A U-shaped hoop of 0.8 mm tinned brass wire holds a spring on a circuit board. It needs an insulating support that keeps its legs parallel and upright, and sets its height while the legs are bent over behind the board and soldered. Measured from the midpoint between the legs on the board's top face, the legs stand at y ±2.54 mm in plated 1.0 mm holes, the board's edge is 1.9 mm away in x, and the spring needs everything above 3.5 mm free. Solder must be able to rise and wet the legs at the top of the holes. The need is 200,000 a year.

The support has to touch the board without covering the two solder joints. So it stands on a central foot 3 mm wide, and the rest of the block is 0.5 mm clear of the board. The foot ends 0.54 mm short of each hole.

Moulding the block round the finished wire grips both legs with no fitting step. The hoop lies in the parting plane and the two mould halves open along x, with 1° of draft on each side. PBT with 30% glass stays stiff to about 200 °C and melts at about 225 °C, below the 255 °C or so of a solder wave. It stands brief soldering from behind the board, which shields it, but must not go through a reflow oven.

The block is 2.5 mm thick, which leaves 0.85 mm of plastic on either side of the wire and keeps it inside the board's edge. At 7.6 mm long it has 0.86 mm beyond each leg. Its top, at 2.5 mm, leaves the spring its room.

The model, in CadQuery:

```python
"""Anchor base."""

import cadquery as cq

HOOP_WIRE = 0.8
HOOP_W = 5.08
ANCHOR_SIZE = (2.5, 7.6, 2.5)
ANCHOR_DRAFT, ANCHOR_FOOT, STAND_OFF = 1, 3, 0.5  # the base stands clear of its solder joints

w, d, h = ANCHOR_SIZE
half = [(ANCHOR_FOOT / 2, 0), (ANCHOR_FOOT / 2, STAND_OFF), (d / 2, STAND_OFF), (d / 2, h)]
corners = half + [(-y, z) for y, z in half[::-1]]
profile = (
    cq.Sketch()
    .polygon(corners + corners[:1])
    .vertices("not (<X or >X)")
    .fillet(0.2)
    .reset()
    .vertices("<X or >X")
    .fillet(0.3)
    .reset()
)

# moulded round the hoop's legs
legs = cq.Workplane("XY").rarray(1, HOOP_W, 1, 2).circle(HOOP_WIRE / 2).extrude(h + 1)
base = (
    cq.Workplane("YZ")
    .placeSketch(profile)
    .extrude(w / 2, taper=ANCHOR_DRAFT)
    .mirror("YZ", union=True)
    .cut(legs)
)

result = base
```
